Design the lower body plate of a six-rotor drone; 150 a year, outdoors. Origin at the centre, nose toward -y, mm.

- Six arm hinge blocks, every 60° from +x: M3 at radial 168, 189, 210, each 15 either side. Each block is 36 wide, ends at radial 216 and pulls outward with up to 1.03 kN.
- M3 posts: radius 165 at 30° + 60° steps; radius 119 at 45° + 90° steps; radius 60 at 30, 150, 210, 330°.
- Six upright walls, 2 thick, centred 171 out at 30° + 60° steps, with 20 long tabs 45 either side, dropped in from above.
- Leg sockets, M4: x ±111.9 and ±145.9, y ±65; landing load 155 N each.
- Battery socket 30 x 16 at (0, 130), M3 at x ±20.
- Camera, 2.9 tapping screws: (±17, -162); its lead's grommet needs a 12 hole at (0, -137).
- M10 outlet (108, 25); 1/4-inch aerial sockets (±100, 125).

The arms load the plate in its own plane, so a thin, strong sheet suits it: 2 mm 7075-T6, milled in outline and holes, then anodised against weather.

The outline is a hexagon of 350 mm across flats. A lug 40 mm wide reaches 215 mm out under each hinge block. Across two screw holes the lug keeps (40 - 6.8) x 2 = 66 mm², so 1.03 kN gives 16 MPa. Radii of 25 mm lead that pull into the hexagon without a sharp corner.

Screw holes are 3.4 and 4.5 mm, which lets many separate fittings line up. The wall slots are 26 x 2.3 mm for tabs of 20 x 2 mm, and their upper edges have a 0.5 mm chamfer, because six walls have to find their slots from above. The battery window has 0.3 mm of play all round. Hard landings bend the sheet at the leg sockets; a drop test must prove it.

The part in FreeCAD (millimetres):

```python
"""Bottom plate."""

import math

import FreeCAD as App
import Part
from FreeCAD import Vector


def ring_of(radius, angles):
    return [(radius * math.cos(math.radians(a)), radius * math.sin(math.radians(a))) for a in angles]


ARM_Z = 555
ARMS = range(0, 360, 60)
SIDES = range(30, 360, 60)
CORNERS = range(45, 360, 90)
CLEAR = {3: 3.4, 4: 4.5}
PLATE_T, GAP = 2, 40
DECK_UNDER = -GAP / 2
APOTHEM, LUG_END, LUG_W, LUG_R, LUG_BLEND = 175, 215, 40, 3, 25
BLOCK_SCREWS = [(x, y) for x in (168, 189, 210) for y in (-15, 15)]
EDGE_POST_R = 165
WALL_R = 171
TAB_X = 45
TAB_SLOT = (26, 2.3)
TAB_LEAD_IN = 0.5
DOME_SCREW_R = 119
DOME_SCREWS, EDGE_POSTS = ring_of(DOME_SCREW_R, CORNERS), ring_of(EDGE_POST_R, SIDES)
SKID_X = 328
FOAM_D = 40
LEG_Y = 65
LEG_LEAN = 21.5
SKID_Z = FOAM_D / 2
LEAN_SIN, LEAN_COS = math.sin(math.radians(LEG_LEAN)), math.cos(math.radians(LEG_LEAN))
LEG_REACH = (ARM_Z + DECK_UNDER - PLATE_T - SKID_Z) / LEAN_COS  # skid's axis to the bottom plate
LEG_TOP_X = SKID_X - LEG_REACH * LEAN_SIN
SOCKET_SCREWS = (-14, 20)
CAMERA_Y = -162
CAMERA_SCREWS = (-17, 17)
CAMERA_GROMMET = (0, -137)
BOARD_POST_R = 60
BOARD_POSTS = ring_of(BOARD_POST_R, (30, 150, 210, 330))
AERIALS = [(-100, 125), (100, 125)]
SMA_HOLE = 6.5
INLET = (30, 16, 30)
INLET_Y = 130
INLET_SCREWS = (-20, 20)
GROMMET_HOLE = 12
OUTLET_AT, OUTLET_HOLE = (108, 25), 10.2  # a sealed M8 socket, coding A, where the loudspeaker is unplugged


def turned(points, angle):
    """The points, turned about the plate's centre."""
    c, s = math.cos(math.radians(angle)), math.sin(math.radians(angle))
    return [(x * c - y * s, x * s + y * c) for x, y in points]


def holes(places, d):
    """Cylinders that go right through the plate."""
    return [Part.makeCylinder(d / 2, PLATE_T + 2, Vector(x, y, -1)) for x, y in places]


def upright_edges(shape):
    return [e for e in shape.Edges if abs(e.CenterOfMass.z - PLATE_T / 2) < 0.01]


def tab_slot(y):
    """The slot for a wall's tab, on the side that faces +x."""
    length, width = TAB_SLOT
    x0, x1 = WALL_R - width / 2, WALL_R + width / 2
    y0, y1 = y - (length - width) / 2, y + (length - width) / 2
    a, b, c, d = Vector(x1, y0, -1), Vector(x1, y1, -1), Vector(x0, y1, -1), Vector(x0, y0, -1)
    wire = Part.Wire([
        Part.LineSegment(a, b).toShape(),
        Part.Arc(b, Vector(WALL_R, y + length / 2, -1), c).toShape(),
        Part.LineSegment(c, d).toShape(),
        Part.Arc(d, Vector(WALL_R, y - length / 2, -1), a).toShape(),
    ])
    return Part.Face(wire).extrude(Vector(0, 0, PLATE_T + 2))


def body_plate():
    """The outline and the holes that both plates share."""
    # where a lug's side meets the hexagon
    root = APOTHEM / math.cos(math.radians(30)) - LUG_W / 2 / math.tan(math.radians(60))
    lug = [(root, -LUG_W / 2), (LUG_END, -LUG_W / 2), (LUG_END, LUG_W / 2), (root, LUG_W / 2)]
    points = [Vector(x, y, 0) for a in ARMS for x, y in turned(lug, a)]
    body = Part.Face(Part.makePolygon(points + points[:1])).extrude(Vector(0, 0, PLATE_T))
    body = body.makeFillet(
        LUG_BLEND, [e for e in upright_edges(body) if math.hypot(e.CenterOfMass.x, e.CenterOfMass.y) < LUG_END])
    body = body.makeFillet(
        LUG_R, [e for e in upright_edges(body) if math.hypot(e.CenterOfMass.x, e.CenterOfMass.y) > LUG_END])

    cuts = holes(EDGE_POSTS + DOME_SCREWS, CLEAR[3])
    for a in ARMS:
        cuts += holes(turned(BLOCK_SCREWS, a), CLEAR[3])
    for a in SIDES:
        for y in (-TAB_X, TAB_X):
            slot = tab_slot(y)
            slot.rotate(Vector(0, 0, 0), Vector(0, 0, 1), a)
            cuts.append(slot)
    return body.cut(cuts)


def slot_edges(face):
    """The rims of the walls' slots in a plate's face."""
    rim = 2 * TAB_SLOT[0] + (math.pi - 2) * TAB_SLOT[1]
    return [edge for wire in face.Wires if abs(wire.Length - rim) < 0.01 for edge in wire.Edges]


LEG_SOCKET_HOLES = [(s * (LEG_TOP_X + x), y) for s in (-1, 1) for y in (-LEG_Y, LEG_Y) for x in SOCKET_SCREWS]


def inlet_window():
    length, width = INLET[0] + 0.6, INLET[1] + 0.6
    window = Part.makeBox(length, width, PLATE_T + 2, Vector(-length / 2, INLET_Y - width / 2, -1))
    return window.makeFillet(3.3, upright_edges(window))


plate = body_plate()
top = max(plate.Faces, key=lambda f: f.CenterOfMass.z)
plate = plate.makeChamfer(TAB_LEAD_IN, slot_edges(top))

cuts = holes(LEG_SOCKET_HOLES, CLEAR[4])
cuts += holes(
    BOARD_POSTS + [(x, INLET_Y) for x in INLET_SCREWS] + [(x, CAMERA_Y) for x in CAMERA_SCREWS], CLEAR[3])
for places, d in (([CAMERA_GROMMET], GROMMET_HOLE), ([OUTLET_AT], OUTLET_HOLE), (AERIALS, SMA_HOLE)):
    cuts += holes(places, d)
cuts.append(inlet_window())

result = plate.cut(cuts)
Part.show(result)
```
